- Fills the front of an ordinary training shoe on a robot's foot, so that the laces can hold the shoe.
- Coordinates from the ankle centre: Y back, Z up.
- Foot plate: top at z = −36, 8 mm thick. Its outline is a belt round circles of radius 26 at (±12, −110), 24 at (0, −128) and 30 at (0, 36). Countersunk holes for M3 screws from below at x = 0, y = −70 and −126.
- Shoe: its inside lies 3 mm outside that outline. Its roof is an arc of 80 mm radius across, at z = −11 where y = −63, falling 13.5° toward the toe.
- The space behind y = −63 belongs to the ankle.
- Heel: a last of its own, behind y = 45, takes the forces that push the shoe toward the toe.
- Loads: laces pulled tight by hand; up to 1 kN between shoe and plate, in any level direction.
- Both feet take the same piece: 400 a year. Low mass matters, as it swings with the foot.

The shape follows the inside of a shoe: curved on top, thick at both ends, hollow between. Thick ends would sink in a mould, and another shoe would mean another tool. Powder-printed PA12 needs no tool.

The last stays 0.1 mm inside the shoe's room. A skirt, 2.5 to 2.7 mm thick, runs down round the 8 mm edge of the plate, to pass level forces from shoe to plate in compression and not through the screws. To go on over the edge it stands 0.2 mm clear, and 0.4 mm along the hollow. Left empty, this gap would let the countersunk screws, which have no play, take the force first. So it is filled with thickened epoxy, spread inside the skirt as the last is screwed on; what wells out below is wiped flush with the plate. The epoxy adds some 0.6 g and must set before the shoe is laced. After that, undoing the screws alone no longer frees the last.

Between the screws, from y = −121 to −75, it is hollow with 2.5 mm walls, which thin to 2 mm over the plate's edge near y = −120, and a 2.5 mm rib down the middle props the roof under the laces. The hollow is open below, so loose powder falls out. The solid ends have 4 mm holes, 7 mm deep, for threaded inserts. Over the front one 2.3 mm of nylon remains at the thinnest point.

The part in FreeCAD (millimetres):

```python
"""Toe last. Two blocks on the foot plate fill the shoe: the hollow one in front has the instep that the laces pull on."""

import math
import FreeCAD as App
import Part
from FreeCAD import Vector

ANKLE_HEIGHT = 70
BOND = 0.1
FOOT_TOP = -36
FOOT_T = 8
TOE_LAST, TOE_LAST_SCREWS = -63, [(0, -70), (0, -126)]
TOE_TIP = -152
LAST_WALL, LAST_GROW = 2.5, 3
INSTEP_TOP, INSTEP_SLOPE, INSTEP_RADIUS = -11, 13.5, 80
X = Vector(1, 0, 0)
Z = Vector(0, 0, 1)


def box(x, y, z):
    """A block between two values on each axis."""
    return Part.makeBox(x[1] - x[0], y[1] - y[0], z[1] - z[0], Vector(x[0], y[0], z[0]))


def wrap(z, *wheels):
    """The outline of a belt laid anticlockwise round (u, v, radius), at a height."""
    runs = []
    for (u0, v0, r0), (u1, v1, r1) in zip(wheels, wheels[1:] + wheels[:1]):
        runs.append(math.atan2(v1 - v0, u1 - u0) - math.pi / 2 - math.asin((r1 - r0) / math.hypot(u1 - u0, v1 - v0)))
    arcs = []
    for (u, v, r), a, b in zip(wheels, runs[-1:] + runs[:-1], runs):
        sweep = (b - a) % math.tau
        arcs.append([Vector(u + r * math.cos(t), v + r * math.sin(t), z) for t in (a, a + sweep / 2, a + sweep)])
    edges = []
    for (start, middle, end), following in zip(arcs, arcs[1:] + arcs[:1]):
        edges.append(Part.Arc(start, middle, end).toShape())
        edges.append(Part.LineSegment(end, following[0]).toShape())
    return Part.Face(Part.Wire(edges))


def foot_outline(z, grow=0.0):
    return wrap(z, (0, 36, 30 + grow), (-12, -110, 26 + grow), (0, TOE_TIP + 24, 24 + grow), (12, -110, 26 + grow))


def shoe_room(wall, y):
    """The room in the shoe, less a wall, from the insole up and over a stretch of its length; its faces are plain arcs"""
    bottom = FOOT_TOP - FOOT_T
    room = foot_outline(bottom, LAST_GROW - wall).extrude(Vector(0, 0, -wall - bottom))
    instep = Part.makeCylinder(INSTEP_RADIUS - wall, 400)
    instep.Placement = (
        App.Placement(Vector(0, TOE_LAST, INSTEP_TOP), App.Rotation(X, INSTEP_SLOPE))
        * App.Placement(Vector(0, -200, -INSTEP_RADIUS), App.Rotation(X, -90))
    )
    return room.common(instep).common(box((-70, 70), y, (-ANKLE_HEIGHT, 20)))


screws = TOE_LAST_SCREWS
last = shoe_room(BOND, (-250, TOE_LAST))

hollow = shoe_room(BOND + LAST_WALL, (screws[1][1] + 5, screws[0][1] - 5))
hollow = hollow.cut(box((-LAST_WALL / 2, LAST_WALL / 2), (-250, 0), (FOOT_TOP, 20)))
last = last.cut(hollow)

# thickened epoxy fills the gap round the plate's edge
plate = foot_outline(FOOT_TOP, 0.2).extrude(Vector(0, 0, -FOOT_T))
last = last.cut(plate)

for x, y in screws:
    last = last.cut(Part.makeCylinder(4 / 2, 7, Vector(x, y, FOOT_TOP), Z))

result = last.removeSplitter()
Part.show(result)
```
